A motorised telescope has no brake, so it must stay where it is when the power fails. Its eye end is too heavy, and two equal weights, one above and one below, set it off.
- Mass: 50 g each, centred 26 mm in front of the tilting axis.
- It stands on a 1.5 mm aluminium sheet, with two M2 x 5 screws from below, 24 mm apart across the telescope.
- Room: 25.5 mm along the telescope, from 16 to 41.5 in front of the axis; 44 mm across; 18 mm high, with a circuit board above.
- Jolts of three times gravity; dry inside, -20 to +50 °C.
- 1,200 a year.

The weight needs mass in a small room and no shape, so a sawn piece of bar does. Brass at 8.5 g/cm³ needs 5.9 cm³ for 50 g. Aluminium would need 18.5 cm³ and nearly fill the space.

A bar of 12 x 15, cut to 33, gives that volume. Standing 15 high, it stays 3 mm under the circuit board, and it clears its neighbours by 4 mm and more along the telescope.

Two M2 threads, 5 deep, are tapped from below in a jig. The screws reach 3.5 into them through the sheet. A jolt pulls with only 0.05 x 9.81 x 3 = 1.5 N. Brass taps cleanly and needs no coating, so sawing and tapping are the only work.

The model, in CadQuery:

```python
"""Balance weight. x counts from the tilting axis, with the front at -x; z counts from the sheet it stands on."""

import cadquery as cq

PITCH = {2: 0.4, 2.5: 0.45, 3: 0.5, 4: 0.7, 5: 0.8, 6: 1}


def taps(spots, d, depth):
    """Threaded holes upwards from z = 0; the core drill of a thread goes three pitches further."""
    pitch = PITCH[d]
    threads = cq.Workplane("XY").pushPoints(spots).circle(d / 2).extrude(depth)
    cores = cq.Workplane("XY").pushPoints(spots).circle(core_drill(d, pitch) / 2).extrude(depth + 3 * pitch)
    return threads.union(cores)


def core_drill(d, pitch):
    return round((d - pitch) * 20) / 20


WEIGHT_SPOTS = [(-26, -12), (-26, 12)]
WEIGHT_W, WEIGHT_T, WEIGHT_L = 12, 15, 33  # it sets off the eye end

result = (
    cq.Workplane("XY")
    .center(WEIGHT_SPOTS[0][0], 0)
    .box(WEIGHT_W, WEIGHT_L, WEIGHT_T, centered=(True, True, False))
    .cut(taps(WEIGHT_SPOTS, 2, 5))
)
```
